The front end of a 40 mm square servo motor: it fixes the motor to a gearhead and holds the rotor's front bearing. Take z = 0 at the mounting face, rearward positive.

- Gearhead: 30 H7 pilot bore; two M4 screws on a 46 mm circle at 135 and 315°, put in from the motor's side. Its turning input sleeve ends at z = -3.
- Bearing 698 (19 × 6), front face at z = -1.2. It locates the rotor both ways.
- A circlip on the shaft, 14 mm over its lugs, turns just in front of the bearing.
- Stator frame: front face at z = 5, bored 35.4 mm. The winding's resin starts at z = 7.3. Two M3 threads on a 44 mm circle at 45 and 225°. That joint is set in sealant.
- Motor torque reaches 0.95 N·m.
- Nothing may stand proud of the mounting face except the pilot.
- 3,000 motors a year.

Bearing seat and both spigots have to be concentric, or the rotor runs out of centre in its air gap. They are turned about one axis from a slice of 40 mm square 6061 bar, which already has the outside width; only its corners are cut.

The plate is 5 mm thick. In front stands the 30 mm pilot, 2.5 long; behind, a spigot of 35.36 × 2 enters the frame with 0.04 for sealant and stays 0.3 clear of the resin.

The bearing seat reaches 1.2 mm into the pilot, which saves length. A lip 1.3 thick stops the bearing in front, and a circlip groove holds it behind. The lip's 16 mm bore clears the turning circlip by 1 mm.

The M3 heads sink into 6.5 mm counterbores 3.2 deep, so the mounting face stays flat. That leaves 1.8 mm under the heads and 1.2 to the sides. The M4 screws get plain 4.5 mm holes.

The model, in build123d:

```python
"""Motor flange."""

import math
from build123d import *

SLIP = 0.02  # off a spigot in an H7 bore
BOND = 0.04  # off a seat that is glued or set in sealant
CLEAR = {2: 2.4, 3: 3.4, 4: 4.5, 6: 6.6}


def around(count, start=0.0):
    return [start + k * 360 / count for k in range(count)]


def polar(r, angle):
    return r * math.cos(math.radians(angle)), r * math.sin(math.radians(angle))


def circle_of(diameter, angles):
    return [polar(diameter / 2, a) for a in angles]


BEARINGS = {"686": (6, 13, 5, 8.2), "6902": (15, 28, 7, 19.2), "698": (8, 19, 6, 11.5), "626": (6, 19, 6, 10.2)}
FRONT_BORE, FRONT_OD, FRONT_W, _ = BEARINGS["698"]
FRONT_BORE_CLIP = (20, 1.1, 1, 15.6, 11.8)
MOTOR_PILOT_D = 30
MOTOR_PILOT_L = 2.5
MOTOR_PCD = 46
MOTOR_ANGLES = around(2, 135)
MOTOR_W = 40
MOTOR_CORNER = 1.5
GROOVE_R = 3.75
TIE_ANGLES = around(2, 45)
FLANGE_SCREW_PCD, FLANGE_HEAD_BORE, FLANGE_HEAD_DEPTH = 44, 6.5, 3.2  # M3 in DIN 974-1 counterbores, which leave 1.2 to the sides
MOTOR_FLANGE_T = 5
JOINT_L = 2
FRAME_NECK_D = 35.4
FRONT_Z = -1.2  # the front bearing's seat
MOTOR_SPIGOT_D = MOTOR_PILOT_D - SLIP / 2  # the middle of 30 h7
MOTOR_FLANGE_OUTSIDE = [(MOTOR_SPIGOT_D, -MOTOR_PILOT_L, "C0.3"), (MOTOR_SPIGOT_D, 0), (FRAME_NECK_D - BOND, 0),
                        (FRAME_NECK_D - BOND, MOTOR_FLANGE_T + JOINT_L, "C0.3")]
MOTOR_FLANGE_INSIDE = [(16, -MOTOR_PILOT_L), (16, FRONT_Z), (FRONT_OD, FRONT_Z), (FRONT_OD, MOTOR_FLANGE_T + JOINT_L, "C0.3")]


def turned(outside, inside=()):
    """The half section of a turned piece: the outside from front to rear, and the bore likewise."""
    corners = [*outside, *inside[::-1]] if inside else [(0, outside[0][1]), *outside, (0, outside[-1][1])]
    with BuildSketch(Plane.XZ) as section:
        Polygon(*[(c[0] / 2, c[1]) for c in corners], align=None)
        for d, z, edge in (c for c in corners if len(c) > 2):
            corner = section.vertices().sort_by_distance((d / 2, z, 0))[0]
            (chamfer if edge[0] == "C" else fillet)(corner, float(edge[1:]))
    return section.sketch


def band(d1, d2, z, width):
    """The half section of a ring or groove between two diameters."""
    return turned([(max(d1, d2), z), (max(d1, d2), z + width)], [(min(d1, d2), z), (min(d1, d2), z + width)])


def motor_outline(width, grooves=(), crown=0.0, groove_r=GROOVE_R):
    """The motor's square with its corners cut; corner grooves and a low crown are options that this flange does without."""
    with BuildSketch() as outline:
        Rectangle(width, width)
        chamfer(outline.vertices(), MOTOR_CORNER)
        if crown:
            Circle(width / 2 + crown)
            with Locations((-width, 0)):
                Rectangle(width, width, mode=Mode.SUBTRACT)
        for x, y in circle_of(MOTOR_PCD, grooves):
            with Locations((x + math.copysign(10 - groove_r, x), y + math.copysign(10 - groove_r, y))):
                RectangleRounded(20, 20, groove_r, mode=Mode.SUBTRACT)
    return outline.sketch


with BuildPart() as flange:
    with BuildSketch():
        add(motor_outline(MOTOR_W))
        Circle(MOTOR_PILOT_D / 2, mode=Mode.SUBTRACT)
    extrude(amount=MOTOR_FLANGE_T)
    revolve(turned(MOTOR_FLANGE_OUTSIDE, MOTOR_FLANGE_INSIDE), Axis.Z)
    revolve(band(FRONT_BORE, FRONT_BORE_CLIP[0], FRONT_Z + FRONT_W, FRONT_BORE_CLIP[1]), Axis.Z, mode=Mode.SUBTRACT)
    with Locations(*circle_of(MOTOR_PCD, MOTOR_ANGLES)):
        Hole(CLEAR[4] / 2)
    with Locations(*[Pos(x, y) * Rot(180, 0, 0) for x, y in circle_of(FLANGE_SCREW_PCD, TIE_ANGLES)]):
        CounterBoreHole(CLEAR[3] / 2, FLANGE_HEAD_BORE / 2, FLANGE_HEAD_DEPTH)

result = flange.part
```
